In a servo motor's stator, bare copper bars link twelve coils behind the core. Before resin is poured over them, something must hold the long bars apart. That is this part's job; it stays in the resin.

Datum: the plane of the bars' rear edges, z rearward. The bars are 1.2 thick and stand on edge from z -4 to 0. Long runs to be held have their middles at radius 50.5 (at 30° and 150°), 61 (at 60° and every 120°) and 64.7 (at 120° and every 120°). They run nearly square to the radius there.

Twelve coil tails, 0.7 x 6, end at z 0, every 30°. Each is 55.4 out along its tooth's centre line and 10.8 to the clockwise side. Bars are welded to them along the top, on either face, and the beads stand up. Twelve more tails end at radius 72 and beyond.

The resin fills radii 45.5 to 80 and ends near z 2. The winding runs hot, at 200 V. 6,000 a year.

The part goes on after welding, so it has to drop over finished bars from behind. It is a flat ring with pegs underneath, injection moulded in PPS-GF40, which insulates and withstands the hot winding.

The ring is 2 thick, so it ends level with the resin. It runs from radius 47 to 69.5: wide enough to back every peg, yet inside the outer row of tails.

Eighteen pegs, 2 across and 3 long, stand in nine pairs. Eight pairs straddle a bar run, with 0.1 of play to the copper; the ninth, at 270°, makes the ring repeat every 120°, so it fits at three angles. They reach three quarters of the way down a bar and are drafted 2° to leave the mould.

Twelve windows of 4.1 x 7 sit over the inner tails. A tail with a bar on either face is 3.1 thick, so a bead has 0.5 of room on each side, and the ring rests on the bars instead of on the welds.

The part in CadQuery (millimetres):

```python
"""Ring carrier."""

import math
import cadquery as cq

DRAFT = 1.0
CORE_DRAFT = 2.0
TEETH = 12
SHOE_R = 54
TURNS = 18
WIRE_W = 6
WIRE_T = 0.7
COIL_R = 10.8
TURN_PITCH = 0.93
INSULATOR_T = 0.9
COIL_FROM = SHOE_R + INSULATOR_T + 0.18
CARRIER_R = (47, 69.5)
CARRIER_T = 2
BAR_T = 1.2
BAR_BEND = 3
PEG_D = 2
PEG_H = 3


def polar(radius, angle):
    return radius * math.cos(math.radians(angle)), radius * math.sin(math.radians(angle))


def turned(point, angle):
    c, s = polar(1, angle)
    return point[0] * c - point[1] * s, point[0] * s + point[1] * c


def slope(length, angle=DRAFT):
    return length * math.tan(math.radians(angle))


TOOTH_ANGLES = [360 / TEETH * k - 90 for k in range(TEETH)]
TOOTH_STEP, PHASES = 360 / TEETH, (0, 120, 240)
START_R, FINISH_R = COIL_FROM + WIRE_T / 2, COIL_FROM + TURNS * TURN_PITCH + WIRE_T / 2
TAIL_NEAR, TAIL_FAR, BESIDE_TAIL = COIL_R - WIRE_W / 2, COIL_R + WIRE_W / 2, (WIRE_T + BAR_T) / 2
STAR_LANE, LINK_LANES, JOGGLE = 50.5, (60.5, 61.5, 63.5, 66, 67), 4


def by_tooth(tooth, out, across):
    return turned((out, across), tooth * TOOTH_STEP)


def by_slot(tooth, out):
    """In the middle of the slot after that tooth."""
    return by_tooth(tooth, out, slope(out, TOOTH_STEP / 2))


def star_run(tooth):
    """From one phase's last tail, inside three others, to the next phase's."""
    return [by_tooth(tooth, START_R - BESIDE_TAIL, -JOGGLE), *[by_slot(tooth + k, STAR_LANE) for k in range(3)],
            by_tooth(tooth + 3, STAR_LANE, JOGGLE), by_tooth(tooth + 4, START_R - BESIDE_TAIL, -TAIL_FAR - BAR_BEND)]


BARS = {
    "pair": [by_tooth(0, FINISH_R - BESIDE_TAIL, TAIL_NEAR), by_slot(0, FINISH_R - BESIDE_TAIL), by_tooth(1, FINISH_R - BESIDE_TAIL, TAIL_FAR)],
    "long": [by_tooth(1, START_R + BESIDE_TAIL, -TAIL_FAR), by_tooth(1, START_R + BESIDE_TAIL, -JOGGLE), *[by_slot(k, out) for k, out in enumerate(LINK_LANES, 1)],
             by_tooth(6, FINISH_R - BESIDE_TAIL, JOGGLE), by_tooth(6, FINISH_R - BESIDE_TAIL, TAIL_FAR)],
    "star": [by_tooth(0, START_R - BESIDE_TAIL, -TAIL_FAR), *star_run(0), *star_run(4), by_tooth(8, START_R - BESIDE_TAIL, -JOGGLE)],
}


def pegs(which, *legs):
    """A place on each side of the middle of these legs of a bar."""
    runs = [(cq.Vector(*BARS[which][k]), cq.Vector(*BARS[which][k + 1])) for k in legs]
    return [(a + b) * 0.5 + (b - a).normalized().cross(cq.Vector(0, 0, side)) * ((BAR_T + PEG_D) / 2 + 0.1) for a, b in runs for side in (-1, 1)]


def make_ring_carrier():
    """It is pushed over the welded bars. Its pegs keep the long ones apart while the resin is poured, and its windows clear the welds' beads."""
    carrier = cq.Workplane("XY").circle(CARRIER_R[1]).circle(CARRIER_R[0]).extrude(CARRIER_T)

    window = (
        cq.Workplane("XY")
        .moveTo(START_R, -COIL_R)
        .rect(WIRE_T + 2 * BAR_T + 1, WIRE_W + 1)
        .extrude(CARRIER_T)
        .edges("|Z")
        .fillet(1)
    )
    for a in TOOTH_ANGLES:
        carrier = carrier.cut(window.rotate((0, 0, 0), (0, 0, 1), a))

    places = [turned((p.x, p.y), a) for a in PHASES for p in (*pegs("long", 2, 4), *pegs("star", 2))]
    peg = cq.Solid.makeCone(PEG_D / 2, PEG_D / 2 - slope(PEG_H, CORE_DRAFT), PEG_H, dir=cq.Vector(0, 0, -1))
    return carrier.union(cq.Workplane("XY").pushPoints(places).eachpoint(lambda loc: peg.moved(loc)))


result = make_ring_carrier()
```
